A stepper motor drives our capacitor's screw through an insulating coupling ring, and this part joins ring and screw. From its underside at 0, the screw's stem, 5.97 mm across, comes up through it and ends at 6 mm. The stem has a flat 2.25 mm from its axis along that whole length. The ring takes two pins in line across the axis, 2.5 mm in diameter and 28.5 mm over their ends, with their centre line at 9.5 mm. Keep the space above the stem's end open between them. The motor stalls at 0.3 Nm, in either direction. The part must come off by hand tool when the screw is serviced, and nothing may stick out that could catch the lead beside it. It runs in air near a body at 125 °C. We make 2,000 a year.

Two thin pins standing out from a small block would waste bar or need pressing in, so block and pins are investment cast in one, in brass. The wax die parts through the pins' centre line, and no feature undercuts it.

The block is 12.5 × 10 mm and 6 mm high, flush with the stem's end. Two lugs and a rib lift the pins to 9.5 mm, and a gap 6.6 mm wide keeps the middle open. The pins thicken to 3 mm at the root. With the load at the tips, 0.3 Nm puts 10.5 N on each pin. Over 8.3 mm that makes 87 Nmm, or 57 MPa in a 2.5 mm pin, which cast brass bears.

The 6 mm bore and an M4 cross hole are finished in a jig. A set screw 4 mm long presses on the stem's flat. As the block's side is 6.25 mm from the axis, the screw ends flush with it.

The model, in build123d:

```python
"""Hub."""

from build123d import *

EDGE = 0.3  # the lugs stand back this far from the bore, and the pins' roots from the rib's ends
SCREW_D = 6
HUB_L = 12.5
HUB_W = 10
HUB_H = 6
HUB_NOSE, HUB_R = 5.5, 1
RIB_W, RIB_H = 4, 8
LUG_W, LUG_H, LUG_R = 5.5, 10.5, 1.5
PIN_D, PIN_SPAN, PIN_UP, PIN_ROOT_D = 2.5, 28.5, 9.5, 3
SET_D = 4
ON_BASE = (Align.CENTER, Align.CENTER, Align.MIN)


def boss(d, z0, z1, mode=Mode.ADD):
    """A cylinder on the axis of the part being built."""
    with Locations((0, 0, z0)):
        Cylinder(d / 2, z1 - z0, align=ON_BASE, mode=mode)


def bore(d, z0, z1):
    boss(d, z0, z1, Mode.SUBTRACT)


def hub_casting():
    with BuildPart() as hub:
        with BuildSketch() as body:
            corner = [(HUB_L / 2, HUB_NOSE / 2), (LUG_W / 2, HUB_W / 2)]
            half = corner + [(-x, y) for x, y in corner[::-1]]
            Polygon(*half, *[(-x, -y) for x, y in half], align=None)
            fillet([v for v in body.vertices() if abs(v.X) > LUG_W], HUB_R)
        extrude(amount=HUB_H)
        with BuildSketch(Plane.XZ) as lug:
            Rectangle(LUG_W, LUG_H, align=(Align.CENTER, Align.MIN))
            fillet(lug.vertices().group_by(Axis.Y)[-1], LUG_R)
        extrude(amount=HUB_W / 2, both=True)
        with BuildSketch():
            SlotOverall(HUB_L, RIB_W, rotation=90)
        extrude(amount=RIB_H)
        with Locations(Location((0, 0, PIN_UP), (90, 0, 0))):
            Cylinder(PIN_D / 2, PIN_SPAN)
        with BuildSketch(Plane.XZ):  # the pins' roots
            SlotCenterPoint((0, RIB_H), (0, PIN_UP), PIN_ROOT_D)
        extrude(amount=HUB_L / 2 - EDGE, both=True)
        with Locations((0, 0, HUB_H)):
            Box(HUB_L, SCREW_D + 2 * EDGE, LUG_H, align=ON_BASE, mode=Mode.SUBTRACT)
    return hub.part


with BuildPart() as hub:
    add(hub_casting())
    bore(SCREW_D, 0, HUB_H)
    with Locations(Location((0, 0, HUB_H / 2), (0, -90, 0))):
        bore(SET_D, 0, HUB_L)  # M4

result = hub.part
```
